A worker's fingers turn this wheel with 0.7 N m, in the wet and often in gloves, to wind a jack screw that pries a magnetic carriage off a tank wall. Heights are from the wall with the jack parked: the screw has a 5.96 mm nose from 26 to 48 mm, where it steps up to M8, with a cross hole at 34 mm for a pin of 2.5 × 14 mm, and a fixed bracket's foot, 18 × 14 mm, stops the wheel at 48 mm. The wheel turns under two arches of 64 mm radius with their crowns at 54.5 mm, one in the housing, which begins 7 mm from the screw's axis, the other in a shield 15 to 17 mm out on the opposite side, and it must stand out beyond that shield; 300 are needed a year.

Fingers can reach the wheel only where it stands out of the shield. At 56 mm across it does so by 28 − 17 = 11 mm, and 0.7 N m asks just 0.7 / 0.028 = 25 N at the rim. Toward the housing the rim still passes under the arch with nearly 3 mm to spare.

I turn it from 6061 bar, mill the flutes and anodise it, since it's always wet. Sixteen flutes, 2 mm deep, give gloves a hold on the 8 mm rim.

The hub is 18 mm long and fills the nose from 30 to 48 mm. The screw's tip therefore stays 4 mm ahead of it and takes the push on the wall. The hub's diameter of 18 mm covers the 14 mm pin, with 2 mm to spare at each end.

The rim sits high on the hub. Its top is 2 mm below the hub's end, so only the hub meets the bracket. Its underside is still 12 mm above the plate when the jack begins to lift.

CAD program (CadQuery, mm):

```python
"""Jack wheel."""

import cadquery as cq

JACK_FOOT = 48
JACK_NOSE_D = 6
JACK_PIN_Z = 34
JACK_WHEEL_D, JACK_RIM, JACK_HUB_D, JACK_HUB_Z = 56, (38, 46), 18, 30
JACK_FLUTES, JACK_FLUTE_D, JACK_FLUTE_R = 16, 8, JACK_WHEEL_D / 2 + 2
PIN_D = 2.5

wheel = (
    cq.Workplane("XY", origin=(0, 0, JACK_RIM[0]))
    .circle(JACK_WHEEL_D / 2)
    .extrude(JACK_RIM[1] - JACK_RIM[0])
    .edges("%CIRCLE")
    .chamfer(1)
)

base = cq.Workplane("XY", origin=(0, 0, JACK_HUB_Z))
height = JACK_FOOT - JACK_HUB_Z

hub = base.circle(JACK_HUB_D / 2).extrude(height)
flutes = (
    base.polarArray(JACK_FLUTE_R, 0, 360, JACK_FLUTES)
    .circle(JACK_FLUTE_D / 2)
    .extrude(height)
)
axial_bore = base.circle(JACK_NOSE_D / 2).extrude(height)
cross_hole = (
    cq.Workplane("XZ", origin=(0, 0, JACK_PIN_Z))
    .circle(PIN_D / 2)
    .extrude(20, both=True)
)

result = wheel.union(hub).cut(flutes).cut(axial_bore).cut(cross_hole)
```
